Three equal rods tie together the two cheeks of a drone's camera seat and hold them 30 mm apart. An M3 screw, 8 mm long, comes through each 3 mm cheek into the rod's end.

One rod is also the hinge. It must turn by hand in two polypropylene bushings whose 5 mm bores close to about 4.92 mm once they are pressed in, and it slides in from one side. The other two may be gripped at mid-length by camera clips made for 5 mm rods, with 20 N on each at full thrust.

The seat is used outdoors in damp grass. The aircraft is short of mass. Quantity: 450 a year.

A diameter of 4.85 mm leaves 0.07 mm in the closed bores: free enough to turn by hand, without a loose camera. It also suits the clips, so one rod does all three jobs.

It is turned from aluminium 6061-T6, for low mass, and anodised against the damp. The length is 30 mm, because the faced ends set the distance between the cheeks.

Each end is drilled 11 mm deep and tapped M3 for 9 mm. The screws enter by only 5 mm, so they never bottom. This leaves 8 mm of solid metal in the middle, where a clip bends the rod most: 20 × 30 / 4 = 150 N mm on 11.2 mm³, or 13 MPa.

Chamfers of 0.3 mm lead it into the bushings without scraping them.

The part in CadQuery (millimetres):

```python
"""Cage rod."""

import cadquery as cq

M3 = 3
M3_CORE = 2.5
PRESS = 0.08
RUN = 0.07
CAGE_IN = 15
BUSH_BORE = 5
ROD_D, ROD_THREAD, ROD_DRILLED = BUSH_BORE - PRESS - RUN, 9, 11  # a pressed bushing's bore closes by its interference, and the pivot rod runs in what is left
END_EDGE = 0.3
d = ROD_D
length = 2 * CAGE_IN

result = (
    cq.Workplane("XY")
    .circle(d / 2)
    .extrude(length)
    .edges("%CIRCLE")
    .chamfer(END_EDGE)
    .faces(">Z")
    .workplane()
    .cboreHole(M3_CORE, M3, ROD_THREAD, ROD_DRILLED)
    .faces("<Z")
    .workplane()
    .cboreHole(M3_CORE, M3, ROD_THREAD, ROD_DRILLED)
)
```
